Ten steel rollers, 1 mm in diameter and 1.5 mm long, run between a 4 mm cam and the 6.004 mm bore of a reducer disc. We need the part that spaces them. The rollers' centres lie on a 5 mm circle.

The cam turns at 5,000 rpm while the disc turns back at only 100 rpm, so the rollers never rest when the joint moves. Axial room is 2 mm at one place in the joint and 2.2 mm at the other: a 5.2 mm shaft collar closes one end and a flat steel face the other. At one of the two places in each joint the rollers are put in first and the whole set is then carried to the cam on its side or upside down, held by grease. They mustn't fall out toward the axis or outward.

The rollers carry the load; this part only guides them. Lubrication is grease for life. 2,000 a year.

Between cam and disc there is 1 mm of radial space, and the rollers fill it. A ring of 4.4 mm bore and 5.6 mm outside fits there with 0.2 mm clearance on each side.

Ten round pockets of 1.05 mm are drilled on the 5 mm circle. They break through the 0.6 mm wall inside and out, so each roller touches both cam and disc. The openings are 0.80 mm wide inside and 0.91 mm outside, narrower than the roller, so it can't drop out sideways. About 0.5 mm of metal remains between pockets.

The pockets are 1.55 mm deep and open at one end, where the shaft's collar shuts the rollers in. A 0.35 mm floor joins the ring at the other. Height is 1.9 mm, which suits the smaller room of 2 mm. Phosphor bronze slides well on hardened steel. The pockets are drilled while the bar's end is still solid, then the ring is turned, bored and parted off.

The part in OpenSCAD (millimetres):

```openscad
// Cam cage.

$fn = 96;

disc_t = 1.9;
cam_d = 4;
cam_rollers = 10;
cam_roller_d = 1;
cam_roller_l = 1.5;
cam_cage_wall = 0.6;
cam_pocket_play = 0.05;
cam_circle = cam_d + cam_roller_d;
eps = 0.01;

module ring() {
    linear_extrude(disc_t)
        difference() {
            circle(d = cam_circle + cam_cage_wall);
            circle(d = cam_circle - cam_cage_wall);
        }
}

module roller_pockets() {
    depth = cam_roller_l + cam_pocket_play;
    for (i = [0 : cam_rollers - 1])
        rotate([0, 0, i * 360 / cam_rollers])
            translate([cam_circle / 2, 0, disc_t - depth])
                cylinder(d = cam_roller_d + cam_pocket_play, h = depth + eps);
}

difference() {
    ring();
    roller_pockets();
}
```
